- Keeps the solder side of a mains power board apart from an earthed aluminium plate, and from low-voltage electronics behind an opening in that plate.
- Datum: the drive's front bottom corner, seen from the side; y back, z up, mm.
- The plate lies 9 mm from the board. Opening: y 29.5 to 63.5, z 17 to 131.
- The board's live side ends at about z 131.5. Its mains terminals are at y 17, z 34 to 100.
- Two raised pads must touch their power parts directly: 22 × 48 at (97.95, 62.1) and 23 × 20 at (92.2, 112). They stand 0.4 above the plate. The rectifier on the second is 22 × 18.5, from z 101.5 to 120.
- Board posts, 7 across at the foot: (23, 24.5), (23, 124), (116, 33).
- Behind y 123.3 the plate drops into deep wells.
- Up to 380 V DC, while the motor brakes; the plate may reach 90 °C.
- 50,000 a year.

With 9 mm of air there is already distance; the sheet guards against a long wire end or a loose strand. Flame-retardant polycarbonate film, 0.4 mm thick, insulates far beyond 380 V, stands 90 °C and is stiff enough to span the 34 mm opening. A steel-rule die cuts it, with cheap tooling.

Its main part covers y 12 to 121 and z 31 to 132. That takes in the terminals with 3 mm to spare at the lowest pin, reaches the end of the live side, and stops before the wells. That alone would miss the bottom of the opening, though: z 17 to 31 would stay bare, and a strand that drops behind the board could reach the electronics there. So a tab runs down to z 15, from y 29 to 66; it clears the post beside it by 2.5 mm.

Two corners are stepped back to clear the posts by about 2.5 mm, so the sheet can't ride up on their feet and lift the board. A square step at (110, 39) would come within 0.6 mm of the larger window, a neck too thin for a steel-rule die, whose rules are themselves 0.7 mm thick. So that inner corner is filled with a bevel from (110, 36) to (113, 39), which leaves 2.3 mm and still clears the post by 2.5 mm. The windows are 23 × 49 and 24 × 22.5 mm, 0.5 mm larger than the pads on every side but the rectifier's lower one, where it is 2 mm. With 0.5 mm there too, the film would stay out from under the power module, but not the rectifier, whose lower end would reach the window's edge at z 101.5 and overlap its rounded corners. Glued on, the film stands slightly above the pads and could hold the rectifier off its heat sink, so that window reaches down to z 100. The film is self-adhesive, and the pads locate it by hand.

The part in FreeCAD (millimetres):

```python
"""Insulating sheet. x runs to the drive's front, so it is minus the brief's y; y is the brief's z.
z = 0 lies on the plate, and z points to the board."""

import FreeCAD as App
import Part
from FreeCAD import Vector

FIN_PITCH = 6.6
FIRST_GAP = 79
MODULE_FIXING = (FIRST_GAP + 3 * FIN_PITCH, 62)
SLOTS_OFF = (0.85, -0.1)
MODULE_AT = (MODULE_FIXING[0] - SLOTS_OFF[0], MODULE_FIXING[1] - SLOTS_OFF[1])
RECTIFIER_AT = (FIRST_GAP + 2 * FIN_PITCH, 112)
PADS = [(MODULE_AT, (22, 48)), (RECTIFIER_AT, (23, 20))]
SHEET_INSULATION = 0.4


def flat(points):
    return [Vector(-y, z, 0) for y, z in points]


# A tab covers the bottom of the plate's opening, and a bevel widens the neck beside the module's window.
INSULATION_OUTLINE = [(12, 31), (29, 31), (29, 15), (66, 15), (66, 31), (110, 31), (110, 36), (113, 39), (121, 39), (121, 132), (29, 132), (29, 118), (12, 118)]
WINDOW_DROPS = (0, 1.5)  # the rectifier stands out below its pad, so its window reaches further down
INSULATION_WINDOWS = [((y, z - drop / 2), (w + 1, h + 1 + drop)) for ((y, z), (w, h)), drop in zip(PADS, WINDOW_DROPS)]

outline = flat(INSULATION_OUTLINE)
sheet = Part.Face(Part.makePolygon(outline + outline[:1])).extrude(Vector(0, 0, SHEET_INSULATION))
for at, (w, h) in INSULATION_WINDOWS:
    corner = flat([at])[0] - Vector(w / 2, h / 2, 0)
    window = Part.makeBox(w, h, SHEET_INSULATION, corner)
    upright = [e for e in window.Edges if abs(e.Vertexes[0].Z - e.Vertexes[1].Z) > SHEET_INSULATION / 2]
    sheet = sheet.cut(window.makeFillet(2, upright))

result = sheet
Part.show(result)
```
